Between the foot of a desk lamp's post and its thin sheet base cover sits a ring that spreads the clamping force and makes the change of width look deliberate; 4,000 are needed a year. The post's foot is 19 mm across, the cover is flat over 44 mm and backed by an iron boss 40 mm across, and pushing the arm rocks the post's foot with up to 2.5 N m. A 13.4 mm threaded tube runs down the common axis and stands 16.5 mm out of the post's foot, and on it must also fit 0.76 mm of cover, 6.74 mm of iron, a 0.8 mm washer and a 4 mm nut with its full thread.

The tube settles the height: 16.5 − 0.76 − 6.74 − 0.8 − 4 leaves 4.2 mm, so the ring is 4 mm high and the nut keeps its full thread.

The lower step is 30 mm across and 2 mm high. That is wider than the post's foot, which spreads the rocking load, yet it stays inside the 40 mm boss, so the cover is pinched between solid faces. The upper step is 26 mm across. After its 1.5 mm rounding it still has a 23 mm flat for the 19 mm foot.

The lower edge is rounded by 1 mm, and the 14 mm hole passes the tube. A plain ring like this is turned from bar in free-cutting steel 11SMnPb30, then tumbled and painted.

The model, in FreeCAD:

```python
"""Collar."""

import FreeCAD as App
import Part
from FreeCAD import Vector

BASE_HOLE = 14
COLLAR_D, COLLAR_TOP_D, COLLAR_H, COLLAR_RIM, COLLAR_ROUNDS = 30, 26, 4, 2, (1, 1.5)


def rounded_disc(diameter, height, radius):
    """Disc on the XY plane with its top edge rounded."""
    disc = Part.makeCylinder(diameter / 2, height)
    top_edge = max(disc.Edges, key=lambda edge: edge.CenterOfMass.z)
    return disc.makeFillet(radius, [top_edge])


rim = rounded_disc(COLLAR_D, COLLAR_RIM, COLLAR_ROUNDS[0])
top = rounded_disc(COLLAR_TOP_D, COLLAR_H, COLLAR_ROUNDS[1])
hole = Part.makeCylinder(BASE_HOLE / 2, COLLAR_H + 2, Vector(0, 0, -1))

collar = rim.fuse(top).cut(hole).removeSplitter()

result = collar
Part.show(result)
```
